Each arm of a hexacopter ends in this part, which joins motor, arm tube, foam arm and rotor guard. Datum: motor axis at the motor's seat, x outward, z up.
- Motor: 42 mm across, four M3 on a 25 circle, relief of 10 in the middle, cooled from below. 20 N of thrust, 0.37 N m. Three leads arrive from the inboard side.
- Arm tube: 16 mm, axis at z = -51.7, end at x = -14, with a vertical 4.6 hole at x = -26 for an M3 screw in a 4.5 x 25 metal sleeve.
- Foam tip: faces at z = -6 and -62, to be gripped; a slot 27 wide is open round the tube.
- Guard: a shell 2 thick, inner radius 33, ±68° about x, foot at z = -62, two M3 at ±45° and z = -13. A hand pushes it inward with 15 N at z = 35.
- Needed: 180 a year.

The guard loads this part more than the motor does: 15 N acts 87 mm above the tube, or 1.3 N m, while thrust gives 20 N x 38 mm = 0.76 N m at the socket's mouth. So the tube goes 24 mm deep, 1.5 diameters, into a 16.3 mm bore with room for epoxy.

Cap, socket, wall and foot would be awkward to mould or mill in one piece; sintered PA12 does it without a tool. Cap and foot grip the foam between them.

Nylon creeps under a screw, so the motor's holes are 4.5 mm for metal limiters, and the cross hole is 4.7 for the sleeve. A side slot leads the cross screw's nut into a hexagonal trap.

The cap is 6 mm under the motor, thinned to 2 around it, and vented. A lip 3 mm high holds the guard's foot, so two screws near the top are enough.

CAD program (FreeCAD, mm):

```python
"""Motor mount. Caps an arm's tip: the motor stands on it, the spar is bonded into its socket, the guard wraps its wall and stands behind its lip.

x and y are the brief's, but z is counted from the aircraft's zero: the motor's seat, the brief's z = 0, lies at z = 357 here."""

import math

import FreeCAD as App
import Part
from FreeCAD import Vector

MOTOR_R = 380
BELLY, DECK = 293, 351
M3_CLOSE = 3.2
NUT_FLATS = 5.5
NUT_H = 2.4
NUT_RING = 1.6
INSERT_HOLE = 4
INSERT_LENGTH = 4
SLOT_HALF = 13.5
HUB_T = 0.8
PLATE_GAP = 23
FLOOR = BELLY + HUB_T
SPAR_Z = FLOOR + PLATE_GAP / 2
SPAR_D = 16
SPAR_TO = 366
SPAR_BOLT = 354
CROSS_SLEEVE = (4.5, 25)
CROSS_SEAT = 4.7
MOUNT_R, MOUNT_T, MOUNT_WALL, MOUNT_WRAP, MOUNT_FOOT_T, MOUNT_SINK = 33, 6, 2, 75, 2.5, 2
MOUNT_BACK, MOUNT_WEB, SOCKET_WALL, SOCKET_PLAY, NUT_BOSS = -38, 7, 3, 0.3, (10, 6)
MOUNT_SOLE = BELLY + MOUNT_SINK - MOUNT_FOOT_T
NUT_Z = MOUNT_SOLE + CROSS_SLEEVE[1]
LIMITER_D, LIMITER_FLANGE = 4.5, (6, 1)  # the motor screws clamp these metal sleeves, not the nylon
LIP_T, LIP_H = 1.6, 3  # holds the foot of the guard's shell
RIM_VENTS, AIR_VENTS, VENT_WRAP, FOOT_WRAP, RELIEF_WRAP = (-125, -70, 70, 125), (-90, 0, 90), 20, 115, 160
SHELL_T, SHELL_WRAP, GUARD_SCREW_ANGLE, GUARD_SCREW_Z = 2, 68, 45, 344
MOTOR_D = 42
MOTOR_PCD = 25
MOTOR_RELIEF = 10
X, Z = Vector(1, 0, 0), Vector(0, 0, 1)


def polar(radius, angle, z=0):
    return Vector(radius * math.cos(math.radians(angle)), radius * math.sin(math.radians(angle)), z)


def arc(radius, start, end, z):
    """An arc about the motor's axis, on a circle that begins at -x."""
    return Part.makeCircle(radius, Vector(0, 0, z), Z, 180 + start, 180 + end).rotated(Vector(0, 0, 0), Z, 180)


def sector(inner, outer, wrap, z, height, turn=0):
    """A band between two radii that reaches wrap degrees to each side of +x, or of the angle turn."""
    start, end = turn - wrap, turn + wrap
    band = Part.Wire([
        arc(outer, start, end, z),
        Part.LineSegment(polar(outer, end, z), polar(inner, end, z)).toShape(),
        arc(inner, start, end, z),
        Part.LineSegment(polar(inner, start, z), polar(outer, start, z)).toShape(),
    ])
    return Part.Face(band).extrude(Vector(0, 0, height))


def plate(z, height):
    """The mount's round outline with the tongue at its back."""
    half = SLOT_HALF - 1
    wrap = 180 - math.degrees(math.asin(half / MOUNT_R))
    tongue = Part.makePolygon([
        polar(MOUNT_R, wrap, z),
        Vector(MOUNT_BACK, half, z),
        Vector(MOUNT_BACK, -half, z),
        polar(MOUNT_R, -wrap, z),
    ])
    outline = Part.Wire([arc(MOUNT_R, -wrap, wrap, z)] + tongue.Edges)
    return Part.Face(outline).extrude(Vector(0, 0, height))


def circle_of(pcd, z, start=45):
    return [polar(pcd / 2, start + 90 * k, z) for k in range(4)]


def guard_screw(side, radius, diameter, length):
    """A cylinder on a guard screw's axis that reaches inward from that radius."""
    angle = side * GUARD_SCREW_ANGLE
    return Part.makeCylinder(diameter / 2, length, polar(radius - length, angle, GUARD_SCREW_Z), polar(1, angle))


foot, socket_end, bolt, lip_r = BELLY + MOUNT_SINK, SPAR_TO - MOTOR_R, SPAR_BOLT - MOTOR_R, MOUNT_R + SHELL_T + SOCKET_PLAY

cap = plate(DECK, MOUNT_T)  # the leads arch over its tongue
cap = cap.makeFillet(2, [e for e in cap.Edges if e.CenterOfMass.z > DECK + MOUNT_T - 0.01])
relief = sector(MOTOR_D / 2 - 1, MOUNT_R - 4, RELIEF_WRAP, DECK, MOUNT_T - MOUNT_WALL)  # lightens the cap from below

opening = Part.makeBox(2 * MOUNT_R, 4 * MOUNT_R, MOUNT_FOOT_T, Vector(socket_end + 2, -2 * MOUNT_R, MOUNT_SOLE))
sole = plate(MOUNT_SOLE, MOUNT_FOOT_T).cut(opening)  # open for the driver
foot_ring = sector(MOUNT_R - 7, MOUNT_R, FOOT_WRAP, MOUNT_SOLE, MOUNT_FOOT_T)

wall = sector(MOUNT_R - MOUNT_WALL, MOUNT_R, MOUNT_WRAP, foot, DECK - foot)
# beads that locate the guard
beads = [Part.makeCylinder(1.5, DECK - foot, polar(MOUNT_R, side * (SHELL_WRAP + 3.5), foot)) for side in (-1, 1)]
back = Part.makeBox(2, 2 * SLOT_HALF - 2, DECK - foot, Vector(MOUNT_BACK, 1 - SLOT_HALF, foot))
web = Part.makeBox(socket_end - MOUNT_BACK + 2, MOUNT_WEB, DECK - foot, Vector(MOUNT_BACK, -MOUNT_WEB / 2, foot))
sill = sector(MOUNT_R - 1, lip_r + LIP_T, SHELL_WRAP, MOUNT_SOLE, MOUNT_FOOT_T)
lip = sector(lip_r, lip_r + LIP_T, SHELL_WRAP, foot, LIP_H)

spar_start = Vector(MOUNT_BACK, 0, SPAR_Z)
socket = Part.makeCylinder(SPAR_D / 2 + SOCKET_WALL, socket_end - MOUNT_BACK + 2, spar_start, X)
nut_boss = Part.makeCylinder(NUT_BOSS[0] / 2, NUT_Z + NUT_BOSS[1] - SPAR_Z, Vector(bolt, 0, SPAR_Z))
insert_bosses = [guard_screw(side, MOUNT_R - 1, 9, INSERT_LENGTH + 1) for side in (-1, 1)]

mount = cap.multiFuse([sole, foot_ring, wall, back, web, sill, lip, socket, nut_boss] + beads + insert_bosses)

cuts = [
    relief,
    Part.makeCylinder((SPAR_D + SOCKET_PLAY) / 2, socket_end - MOUNT_BACK, spar_start, X),
    Part.makeCone(SPAR_D / 2 + 1, SPAR_D / 2, 1, spar_start, X),
    Part.makeCylinder(CROSS_SEAT / 2, CROSS_SLEEVE[1], Vector(bolt, 0, MOUNT_SOLE)),
    Part.makeCylinder(M3_CLOSE / 2, 40, Vector(bolt, 0, MOUNT_SOLE)),
]

# The lock nut is a push fit between its flats, and comes to rest on the screw's axis in the hexagonal end of its trap.
nut_corner = NUT_FLATS / math.sqrt(3)
trap = Part.makePolygon([
    Vector(bolt + NUT_FLATS / 2, NUT_BOSS[0], NUT_Z),
    Vector(bolt - NUT_FLATS / 2, NUT_BOSS[0], NUT_Z),
    Vector(bolt - NUT_FLATS / 2, -nut_corner / 2, NUT_Z),
    Vector(bolt, -nut_corner, NUT_Z),
    Vector(bolt + NUT_FLATS / 2, -nut_corner / 2, NUT_Z),
    Vector(bolt + NUT_FLATS / 2, NUT_BOSS[0], NUT_Z),
])
cuts.append(Part.Face(trap).extrude(Vector(0, 0, NUT_H + NUT_RING + SOCKET_PLAY)))

for side in (-1, 1):
    cuts.append(guard_screw(side, MOUNT_R + 1, INSERT_HOLE, INSERT_LENGTH + 4))

cuts.append(Part.makeCylinder(MOTOR_RELIEF / 2, MOUNT_T, Vector(0, 0, DECK)))
for place in circle_of(MOTOR_PCD, DECK):
    cuts.append(Part.makeCylinder(LIMITER_D / 2, MOUNT_T, place))
    cuts.append(Part.makeCylinder((LIMITER_FLANGE[0] + SOCKET_PLAY) / 2, LIMITER_FLANGE[1], place))
for angle in RIM_VENTS:
    cuts.append(sector(MOTOR_D / 2 + 2, MOUNT_R - 4, VENT_WRAP, DECK, MOUNT_T, angle))
for angle in AIR_VENTS:
    cuts.append(sector(8, MOTOR_D / 2 - 3, VENT_WRAP, DECK, MOUNT_T, angle))

window = sector(MOUNT_R - 4, MOUNT_R + 1, SHELL_WRAP - 12, foot + 5, GUARD_SCREW_Z - foot - 11)
cuts.append(window)
cuts.append(Part.makeBox(16, 12, DECK - NUT_Z - NUT_BOSS[1] - 5, Vector(bolt + 1 - 8, -6, NUT_Z + NUT_BOSS[1] + 2)))

result = mount.cut(cuts).removeSplitter()
Part.show(result)
```
